Inside a painting robot's forearm a small servo motor drives a shaft through a bellows coupling. Something has to hold the motor in line behind the bearing bridge, with the coupling between them.

Datum is the bridge's rear face. It has a 56 mm pilot bore, 3.5 deep, and four 5.5 mm holes on a 70 mm circle for M5 screws from the front. The motor's mounting face must stand 50 mm behind it. The motor has a 50 mm pilot, 3 mm high, and four 5.5 mm holes for M5 screws on a 70 mm circle, in line with the bridge's.

The coupling is 30 mm across and lies from 2 to 36 mm. Its front set screw, at 8 mm, is tightened after assembly, from the side.

Peak torque is 3.8 N m; the motor weighs 1.7 kg. Neighbouring motors leave a 62 mm radius free. The air is clean and dry. 300 a year.

Loads are tiny: 3.8 N m on four screws at 35 mm radius is 27 N each. What counts is that both pilots share one axis, since an offset would flex the coupling at every turn. A ring turned from 6061 tube gives that, with the pilots cut true to each other.

The body is 82 mm across and 50 long, well inside the free radius. One straight 50 mm bore fits the motor's pilot and also clears the coupling by 10 mm all round. In front, a spigot of 55.96 mm, 3 long, enters the bridge and stops short of its floor, so the flat faces meet.

Four M5 threads, 12 deep, are cut into each end. The two sets are in line, and 20 mm of solid metal stays between the ends of their drilled holes.

A 10 mm hole through the 16 mm wall, 8 mm from the front face, lets a hex key reach the coupling's front set screw.

CAD program (FreeCAD, mm):

```python
"""Twist motor adapter. z runs back along the shaft, toward the motor; the bridge's rear face, the datum, lies at z = 563."""

import math
import FreeCAD as App
import Part
from FreeCAD import Vector

WRIST_X = -955
LEAD_IN = 0.5
PITCH = {3: 0.5, 4: 0.7, 5: 0.8, 6: 1, 8: 1.25, 10: 1.5, 12: 1.75, 16: 2}
SLIP = 0.04


def sin(degrees):
    return math.sin(math.radians(degrees))


def cos(degrees):
    return math.cos(math.radians(degrees))


def circle_of(diameter, count, start=0):
    return [(diameter / 2 * cos(start + 360 * k / count), diameter / 2 * sin(start + 360 * k / count)) for k in range(count)]


def tapped(d, depth, spot, way):
    """The room that a tapped hole takes, from spot along way."""
    r = d / 2 - PITCH[d] / 2
    deeper = 2 * PITCH[d]
    thread = Part.makeCylinder(d / 2, depth, spot, way)
    core = Part.makeCylinder(r, deeper, spot + way * depth, way)
    tip = Part.makeCone(r, 0, 0.6 * r, spot + way * (depth + deeper), way)
    return thread.multiFuse([core, tip])


MOTOR_PILOT, MOTOR_CIRCLE, MOTOR_SCREW = 50, 70, 5

BRIDGE_X = -412
BRIDGE_Z = BRIDGE_X - WRIST_X
BRIDGE_THICK = 20
BRIDGE_BACK = BRIDGE_Z + BRIDGE_THICK
ADAPTER_D, ADAPTER_PILOT, TWIST_MOTOR_Z = 82, 56, BRIDGE_BACK + 50
COUPLING_SCREW_Z = BRIDGE_BACK + 8
START = BRIDGE_BACK - 3
PILOT_R = (ADAPTER_PILOT - SLIP) / 2

pilot = Part.makeCylinder(PILOT_R, BRIDGE_BACK - START, Vector(0, 0, START))
body = Part.makeCylinder(ADAPTER_D / 2, TWIST_MOTOR_Z - BRIDGE_BACK, Vector(0, 0, BRIDGE_BACK))
bore = Part.makeCylinder(MOTOR_PILOT / 2, TWIST_MOTOR_Z - START + 2, Vector(0, 0, START - 1))
piece = body.fuse(pilot).cut(bore).removeSplitter()

# each edge that stands out has a lead-in; the corner between pilot and shoulder stays sharp
proud = [e for e in piece.Edges if isinstance(e.Curve, Part.Circle)
         and not (abs(e.Curve.Radius - PILOT_R) < 0.01 and abs(e.Curve.Center.z - BRIDGE_BACK) < 0.01)]
piece = piece.makeChamfer(LEAD_IN, proud)

cuts = []
for x, y in circle_of(MOTOR_CIRCLE, 4, 45):
    cuts.append(tapped(MOTOR_SCREW, 12, Vector(x, y, BRIDGE_BACK), Vector(0, 0, 1)))
    cuts.append(tapped(MOTOR_SCREW, 12, Vector(x, y, TWIST_MOTOR_Z), Vector(0, 0, -1)))

# access to the coupling screw, through the wall into the bore
cuts.append(Part.makeCylinder(5, 19, Vector(0, ADAPTER_D / 2 + 1, COUPLING_SCREW_Z), Vector(0, -1, 0)))

for cut in cuts:
    piece = piece.cut(cut)

result = piece
Part.show(result)
```
